One eye of a desk robot is a ribbed ring with a round glass pane before a camera. This piece keeps the pane in and finishes the ring's front.

Datum: the ring's front face, on the lens axis.

- Ring: 24.6 mm outside; bore 22 mm, 1.5 mm deep.
- Pane: 21.6 mm across and 0.7 mm thick, lying on the bore's floor, so its front is 0.8 mm down.
- The lens's foremost point is 3.2 mm behind the datum. Nothing may enter its view within 60° of the axis.
- Fingers touch it, and it is wiped weekly with a damp cloth.
- 150 a year, one per robot.

It is a round piece in small numbers, so it is turned from 6061-T6 bar and anodised silver.

A sleeve 21.9 mm across enters the ring's bore with 0.05 mm of play a side and centres the rim. It is 0.7 mm long and ends 0.1 mm before the pane. The flange therefore seats on the ring and the glass is never squeezed; glue fills the gap.

The flange is 0.8 mm thick and 24.2 mm across. It covers the joint by 1.1 mm all round and stays 0.2 mm inside the ring's ribs, so no edge stands out to catch a cloth. Its front edges are chamfered by 0.3 mm.

The bore is 20.4 mm, which laps the pane by 0.6 mm a side. Seen from the lens's foremost point, the rim starts 69° off the axis, outside the 60° asked for.

The part in CadQuery (millimetres):

```python
"""Eye rim. Holds the round window in the eye ring.
Origin: the lens's foremost point, on its axis, 3.2 behind the ring's front face; +z points forward."""

import cadquery as cq

EDGE = 0.3  # chamfers of the front edges
EYE_L = 3.2
EYE_SEAT = (22, 1.7)
PANE_T = 0.7
EYE_RIM_D, EYE_RIM_BORE, EYE_RIM_T, EYE_SLEEVE = 24.2, 20.4, 0.8, EYE_SEAT[0] - 0.1

low, top = EYE_SEAT[1] + PANE_T + 0.1, EYE_L + EYE_RIM_T
rim = (
    cq.Workplane("XY", origin=(0, 0, low))
    .circle(EYE_SLEEVE / 2)
    .extrude(EYE_L - low)
    .union(cq.Workplane("XY", origin=(0, 0, EYE_L)).circle(EYE_RIM_D / 2).extrude(top - EYE_L))
    .cut(cq.Workplane("XY", origin=(0, 0, low)).circle(EYE_RIM_BORE / 2).extrude(top - low))
    .faces(">Z")
    .edges()
    .chamfer(EDGE)
)

result = rim
```
